In a toy robot a rocker swings each arm through a small crank on the arm's stub. When a child forces the arm, the crank must give way before the rocker suffers.

Measured from the shoulder axis:

- The stub has an octagon 10.5 mm across flats, its corners cut to 11.1 mm. The crank is pushed on from the end.
- Torso ribs on either side leave a gap of 3.6 mm.
- The rocker's ball, of acetal and 3.8 mm across, lies 18 mm below the axis in mid-swing. At the ends it is 1.35 mm further from the axis and has moved 0.9 mm sideways.
- In assembly the ball enters from below.
- Swing is 21.5 degrees each way; torso stops catch the crank at 22.5, between 9 and 10.8 mm below the axis.
- It should slip at about 0.05 N m. The rocker's cross arm yields at 0.39 N m about its stem, 27.4 mm from the ball.
- It must hold again after slipping, without adjustment.
- 400,000 a year, indoor use.

One piece has to be lever, spring and clutch. Acetal springs back well and slides easily on the ABS stub, and moulding gives the whole shape at once. The ball is acetal too, and acetal wears and may squeak on itself, so the slot gets a touch of silicone grease, kept off the ring.

The ring is 14.4 mm across with an octagonal hole of 10.44 mm, 0.06 under the stub, so it sits without play. A 1.2 mm slit at the top lets it open over the corners and click into the next flat, 45 degrees on. The slip torque of 0.05 N m is an estimate to be tested. It puts only 0.05 / 0.018 = 2.8 N on the ball, a fifth of the 0.39 / 0.0274 = 14 N at which the cross arm yields.

The shank narrows to 5 mm just under the ring, so that it stiffens the ring little. Below that it is 9.4 mm wide for the stops and the fork. The slot is 4.05 mm wide, open below with bevelled lips to guide the ball in, and long enough for its travel. At 3 mm thick the crank has 0.3 mm of room on each side, and the ball's centre stays within it when it moves 0.9 mm sideways.

The part in build123d (millimetres):

```python
"""Shoulder crank. The arm's slip clutch. Its slit ring clicks round the stub's octagon at about 0.05 N m, which loads the rocker to a fifth of its yield.

Drawn in mid-swing with Y up; the shoulder axis runs along Z at Y = 122.
"""

import math
from build123d import *

SHOULDER_Z = 122
ROCKER_Z = 104
CLUTCH_FLATS = 10.5
CRANK_R, CRANK_T, CRANK_NECK, CRANK_SLIT, CRANK_GRIP = 7.2, 3, 5, 1.2, 0.06
FORK_W = 9.4
FORK_SLOT = 4.05


def flipped(points, s):
    return tuple((s * p[0], *p[1:]) for p in points)


def outline(points, radius=0):
    """A face from corners (x, y) or (x, y, radius), its corners rounded."""
    corners, edges, runs = [Vector(p[0], p[1]) for p in points], [], []
    for k, (point, corner) in enumerate(zip(points, corners)):
        back, on = corners[k - 1] - corner, corners[(k + 1) % len(corners)] - corner
        half, r = math.radians(back.get_angle(on)) / 2, point[2] if len(point) > 2 else radius
        if not r or half > 1.55:
            runs.append((corner, corner))
            continue
        reach = min(r / math.tan(half), 0.48 * back.length, 0.48 * on.length)
        r, back, on = reach * math.tan(half), back.normalized(), on.normalized()
        runs.append((corner + back * reach, corner + on * reach))
        edges.append(Edge.make_three_point_arc(runs[-1][0], corner + (back + on).normalized() * (r / math.sin(half) - r), runs[-1][1]))
    edges += [Edge.make_line(runs[k - 1][1], runs[k][0]) for k in range(len(runs))]
    return Face(Wire(edges))


def rect(x0, x1, y0, y1, radius=0):
    return outline(((x0, y0), (x1, y0), (x1, y1), (x0, y1)), radius)


def arm_fork():
    """The outline of a shoulder crank's shank, as (depth, height); its neck leaves the ring free to spring."""
    half = ((FORK_W / 2, ROCKER_Z - 4), (FORK_W / 2, ROCKER_Z + 7), (CRANK_NECK / 2, SHOULDER_Z - CRANK_R - 1), (CRANK_NECK / 2, SHOULDER_Z))
    return outline((*half, *flipped(half, -1)[::-1]), 1)


with BuildPart() as crank:
    with BuildSketch():
        add(arm_fork())
        with Locations((0, SHOULDER_Z)):
            Circle(CRANK_R)
            RegularPolygon((CLUTCH_FLATS - CRANK_GRIP) / 2, 8, major_radius=False, mode=Mode.SUBTRACT)
    extrude(amount=CRANK_T / 2, both=True)
    chamfer(crank.faces().filter_by(Plane.XY).edges(), 0.3)
    with BuildSketch():
        add(rect(-FORK_SLOT / 2, FORK_SLOT / 2, ROCKER_Z - 8, ROCKER_Z + 3.5, 1.5))
        with Locations((0, ROCKER_Z - 5)):  # lead-in for the rocker's ball
            RegularPolygon(FORK_SLOT / 2 + 1.8, 4)
        with Locations((0, SHOULDER_Z + CRANK_R)):
            Rectangle(CRANK_SLIT, CRANK_R)
    extrude(amount=CRANK_T, both=True, mode=Mode.SUBTRACT)

result = crank.part
```
